This rail carries the long side bumper of a competition robot. Datum: the middle of its length, on its top face.

It fits between two upright corner posts of 25.4 mm square aluminium tube, whose facing sides are 889.2 mm apart. Two more posts of the same section meet it from below, and two from above, centred at ±160 mm. All are welded.

The bumper hangs on three brackets at −345, +50 and +345 mm. Each bracket's 3.2 mm foot lies on the rail's top, with an 8 mm hole over the rail's centre line, and is held down by an M6 wing nut. The bumper must come off by hand, with nothing loose left inside the rail.

A ram pushes 3 kN horizontally inward at any one bracket. Two rails a year; the same part serves both sides, turned end for end.

A ram bends the rail sideways between its posts, so I start there. The bracket at 50 mm is the worst, in the 294.6 mm clear span between the middle posts: 3,000 × 97.3 × 197.3 / 294.6 = 195 N·m. Sawn 6061-T6 tube, 25.4 mm square with a 1.6 mm wall, then sees about 174 MPa, against a yield near 275. That treats the span as simply supported, and the peak lies 97 mm from the nearest weld, where the tube keeps its temper.

The wing nuts need fixed upright threads. Each bracket position therefore has a 6 mm seat in the top wall for a self-clinching stud, and a 10 mm hole below it that lets the stud's head and the punch through. Both holes are on the centre line, close to the neutral axis for a sideways push, so they take only about 1% off the bending strength.

CAD program (CadQuery, mm):

```python
"""Side bumper rail. Z points up; the origin is at the middle of the section, 12.7 mm below the brief's datum on the top face."""

import cadquery as cq

TUBE = 25.4
WALL = 1.6
FRAME_L = 940
END_X = (FRAME_L - TUBE) / 2
INSIDE_X = END_X - TUBE / 2
SIDE_BRACKETS = (-345, 50, 345)
STUD_D = 6
PUNCH_D = 10

studs = [(x, 0) for x in SIDE_BRACKETS]

# A length of box section along X, about its middle.
rail = (
    cq.Workplane("YZ")
    .rect(TUBE, TUBE)
    .rect(TUBE - 2 * WALL, TUBE - 2 * WALL)
    .extrude(INSIDE_X, both=True)
)

# A seat in the top wall for each clinch stud, and a hole under it for its head and the punch.
seats = cq.Workplane("XY").pushPoints(studs).circle(STUD_D / 2).extrude(TUBE)
punch_holes = cq.Workplane("XY").pushPoints(studs).circle(PUNCH_D / 2).extrude(-TUBE)

result = rail.cut(seats).cut(punch_holes)
```
